Close the gearbox of a floor robot's side brush, and guide the brush's shaft. Take u along the line of gears from the motor's axis, v across it, and z from the case's outer face; all in mm.

The case's rim is at z 12.5. Its outline wraps circles of radius 15.3 at u 0 and 18.5 at u 33.6 and 52.8, and the opening at the rim lies 2.1 inside it. Lugs with 1.7 pilot holes stand at u/v 12/18, 12/-18 and 66.9/14.1. Two fixed 2 mm pins at u 15 and 33.6 end at z 15; their gears end at z 11.7.

The acetal shaft at u 52.8 is 5.6 across and also runs in the case's floor, z 0 to 2.5. From z 12.3 to the hub it tapers from 5.64 to 5.52. The brush pushes it sideways with up to 1.8 N at z 30, and the teeth of its gear, z 2.7 to 7.2, with up to 11 N. The brush's hub starts at z 19. The robot's floor lies at z 16.8, with a 13 hole round the shaft.

Hair and grit are all around. 300,000 a year.

The lid is a bearing as well as a cover, so it has to stay true: I mould it in PBT with 30% glass, which is stiff and takes up little water.

The plate is 2 mm thick and follows the case's outline. A low rim under it drops 0.5 mm inside the walls and centres it, and three 2.4 mm holes take the screws.

Small bosses hold the free ends of the two pins. Their undersides, at z 11.9, keep the gears down with a gap of 0.2 mm, and their closed tops, at z 16.1, stay clear of the robot's floor.

Round the shaft a sleeve, 10 mm across, reaches into the hole in the floor, to z 18.7, 0.3 mm short of the hub. That gives 6.2 mm of bearing. With the lower bearing 14.4 mm away, 1.8 N at the brush becomes 3.6 N here, and the 11 N at the gear adds up to 2.8 N. Together that is 6.4 N, about 0.2 MPa. Acetal runs on that without a bush, and the small gap at the hub hinders hair.

The model, in build123d:

```python
"""Side gear lid."""

from math import acos, cos, degrees, radians, sin, tan
from build123d import *

DRAFT = 0.5
CLEAR_S = 2.4
BOSS_S = 5.2
FACE_370 = dict(shaft=2, boss=(6.4, 1.6), thread=(3, 0.5), screws=8.5)
CASE_WALL = 2.2
CASE_H = 12.5
LID_T = 2
LAYER_B = (7.7, 11.7)
PIN_D, PIN_L, PIN_Z = 2, 14, 1
PINION = 12
STAGE_1, STAGE_2 = (0.5, 48), (0.6, 50)  # module, teeth
SIDE_STAGE = (0.8, 36)
U_1 = STAGE_1[0] * (PINION + STAGE_1[1]) / 2
U_2 = U_1 + STAGE_2[0] * (PINION + STAGE_2[1]) / 2
U_SIDE = U_2 + SIDE_STAGE[0] * (PINION + SIDE_STAGE[1]) / 2
SIDE_BOX = dict(face=FACE_370, outline=[(0, 15.3), (U_2, 18.5), (U_SIDE, 18.5)], pins=(U_1, U_2), lugs=[(12, 18), (12, -18), (U_SIDE + 14.1, 14.1)], ears=[(-19.5, 0), (40, 22.8)])
SIDE_BOX_Z = 30.2
SIDE_SHAFT = 5.6
SIDE_HUB_Z = (3.6, 7.2, 11.2)


def polar(radius, angle, centre=(0, 0)):
    return centre[0] + radius * cos(radians(angle)), centre[1] + radius * sin(radians(angle))


def ring_of(radius, angles, centre=(0, 0)):
    return [polar(radius, angle, centre) for angle in angles]


def circles(diameter, points=((0, 0),)):
    with BuildSketch() as sketch:
        with Locations(*points):
            Circle(diameter / 2)
    return sketch.sketch


def capsule(stations, grow=0):
    """The outline that wraps circles (x, radius) on the x axis."""
    stations = [(x, radius + grow) for x, radius in stations]
    angles = [degrees(acos((r0 - r1) / (x1 - x0))) for (x0, r0), (x1, r1) in zip(stations, stations[1:])]
    with BuildSketch() as sketch:
        with BuildLine():
            for (x, radius), start, end in zip(stations, [180] + angles, angles + [0]):
                if start == 180 or end == 0:
                    reach = end or start
                    ThreePointArc(*ring_of(radius, (reach, 180 if end else 0, -reach), (x, 0)))
                else:
                    for way in (1, -1):
                        ThreePointArc(*ring_of(radius, (way * start, way * (start + end) / 2, way * end), (x, 0)))
            for (x0, r0), (x1, r1), angle in zip(stations, stations[1:], angles):
                for way in (1, -1):
                    Line(polar(r0, way * angle, (x0, 0)), polar(r1, way * angle, (x1, 0)))
        make_face()
    return sketch.sketch


def drafted(sketches, start, end, draft=DRAFT, on=Plane.XY):
    """Solids that stand on the sketches at start, and narrow by the draft toward end."""
    solids = []
    for sketch in sketches if isinstance(sketches, list) else [sketches]:
        for face in sketch.faces():
            face = face if face.normal_at().Z > 0 else -face
            height, rim = abs(end - start), face.edges()
            if draft and len(rim) == 1:
                solid = Solid.make_cone(rim[0].radius, rim[0].radius - height * tan(radians(draft)), height, Plane(rim[0].arc_center))
            else:
                solid = Solid.extrude_taper(face, (0, 0, height), draft) if draft else Solid.extrude(face, (0, 0, height))
            solid = solid if end > start else solid.mirror(Plane.XY)
            solids.append(solid.moved(on.location * Pos(Z=start)))
    return solids


def pad(sketches, start, end, draft=DRAFT, on=Plane.XY):
    add(drafted(sketches, start, end, draft, on))


def pocket(sketches, start, end, draft=DRAFT, on=Plane.XY):
    add(drafted(sketches, start, end, draft, on), mode=Mode.SUBTRACT)


def holes(diameter, points, start, end, on=Plane.XY):
    pocket(circles(diameter, points), start, end, 0, on)


LID_TOP = CASE_H + LID_T
THRUST_HIGH = LAYER_B[1] + 0.2


def case_outline(box, grow=0):
    with BuildSketch() as sketch:
        add(capsule(box["outline"], grow))
        add(circles(BOSS_S + 0.4 + 2 * grow, box["lugs"]))
    return sketch.sketch


def gear_lid(box):
    pins = [(u, 0) for u in box["pins"]]
    with BuildPart() as part:
        pad(case_outline(box, -0.1), CASE_H, LID_TOP, 0)
        pad(capsule(box["outline"], 0.02 - CASE_WALL) - capsule(box["outline"], -CASE_WALL - 1.2), CASE_H, THRUST_HIGH + 0.1, 0)  # spigot
        pad(circles(5, pins), THRUST_HIGH, PIN_Z + PIN_L + 1.1, 0)
        holes(PIN_D + 0.1, pins, THRUST_HIGH, PIN_Z + PIN_L + 0.1)
        holes(CLEAR_S, box["lugs"], CASE_H, LID_TOP)
    return part.part


with BuildPart() as part:
    add(gear_lid(SIDE_BOX))
    pad(circles(SIDE_SHAFT + 4.4, [(U_SIDE, 0)]), LID_TOP, SIDE_BOX_Z - SIDE_HUB_Z[2] - 0.3)
    pocket(circles(SIDE_SHAFT + 0.25, [(U_SIDE, 0)]), CASE_H, SIDE_BOX_Z)

result = part.part
```
